- A seat under the head of an M6 button screw on the flank of an outdoor robot.
- Screw: M6 x 16, head 10.5 mm across and 3.3 high.
- Sheet under it: painted aluminium, 1.9 or 3 mm thick. The hole is up to 12 mm across, and the screw may stand 3 mm off its middle in any direction.
- Nearest sheet edge: 19 mm from the middle of the hole.
- It must cover the hole wherever the screw stands and shield the screw's head from knocks at the side.
- Exposed to rain, mud and passing legs, so it must not rust or snag.
- 600 are needed a year.

The worst case is a screw 3 mm off centre in a 12 mm hole, where the far edge of the hole is 9 mm from the screw. A hexagon 27 mm across flats reaches 13.5 mm, and has 0.3 mm of play on the screw, so at least 4.2 mm of it still bears on the sheet. Its corners reach 15.6 mm. With offset and play that is 18.9, just inside the sheet's edge.

It is 5 mm high, with a 17 mm well that leaves a 3 mm floor under the head. The rim hides most of the head, which stands only 1.3 mm proud. The top edge slopes off, so nothing catches on it.

Hexagon bar of 303 stainless gives the six flats for nothing. One chucking on the lathe drills the 6.6 mm hole, turns well and slope, and parts the piece off. It needs no coating, which a screw head would scrape through.

The model, in build123d:

```python
"""Boss. The hexagonal seat of each screw in the robot's flanks."""

from build123d import *

CLEAR = {3: 3.4, 4: 4.5, 5: 5.5, 6: 6.6, 8: 9, 12: 13}
BOSS_AF, BOSS_H, BOSS_WELL, BOSS_FLOOR = 27, 5, 17, 3


def turned(profile):
    """A solid of revolution about Z through (diameter, z) points."""
    with BuildPart() as part:
        with BuildSketch(Plane.XZ):
            Polygon(*[(d / 2, z) for d, z in profile], align=None)
        revolve(axis=Axis.Z)
    return part.part


with BuildPart() as boss:
    with BuildSketch():
        RegularPolygon(BOSS_AF / 2, 6, major_radius=False)
    extrude(amount=BOSS_H)
    add(turned([(CLEAR[6], 0), (BOSS_AF + 6, 0), (BOSS_AF + 6, BOSS_H - 2), (BOSS_AF - 2, BOSS_H), (BOSS_WELL + 1, BOSS_H),
                (BOSS_WELL, BOSS_H - 0.5), (BOSS_WELL, BOSS_FLOOR), (CLEAR[6], BOSS_FLOOR)]), mode=Mode.INTERSECT)

result = boss.part
```
